Eight small brackets join the 1.5 mm aluminium body of a mobile robot to its steel chassis; design one. It lies flat on a chassis sheet and meets the body's upright inner face, which is the datum. An M5 screw comes up through a 6.6 mm hole in the sheet, 12 mm from that face. At the rear an upright wall leaves 28.5 mm of depth. Crews lift the robot by its body, so a bracket can see 175 N downward at the screw. The body comes off for repair, with access to the screws only from below. That makes 2,400 a year.

Since only the screw's head can be reached, the thread has to stay in the bracket. I press a self-clinching M5 nut into a 6.4 mm hole, which needs enough sheet to grip. That and the weld to the body lead to 3 mm of 5052.

The tab is 28 mm along the wall and 24 mm deep, with the nut in its middle. Lifting gives 175 N × 12 mm = 2.1 N m. The body's 1.5 mm wall is too flexible to hold that at the weld, so the tab's free edge bears on the chassis sheet and the bending peaks at the nut. The section there, 28 − 6.4 = 21.6 mm by 3 mm, sees 65 MPa, acceptable for 5052 softened by welding, which yields at about 90 MPa.

The chassis hole leaves the screw 0.8 mm of play on each side, which takes up the welded body's errors. The two free corners are rounded to 4 mm; the welded edge stays straight. It is a flat laser-cut piece without a bend, and all eight are alike.

The part in CadQuery (millimetres):

```python
"""Shell tab. The origin is on the screw's axis, on top of the chassis sheet; the body's inner face is at y = 12."""

import cadquery as cq

CLINCH = {4: (5.4, 7.9, 2), 5: (6.4, 8.7, 2), 6: (8.7, 11, 4), 8: (10.5, 12.7, 5.5)}  # hole, body and height of self-clinching nuts
LEDGE_T = 3
TAB_L = 28
TAB_W = 24
TAB_IN = 12

result = (
    cq.Workplane("XY")
    .center(0, TAB_IN - TAB_W / 2)
    .rect(TAB_L, TAB_W)
    .extrude(LEDGE_T)
    .edges("|Z and <Y")
    .fillet(4)
    .cut(cq.Workplane("XY").circle(CLINCH[5][0] / 2).extrude(LEDGE_T))
)
```
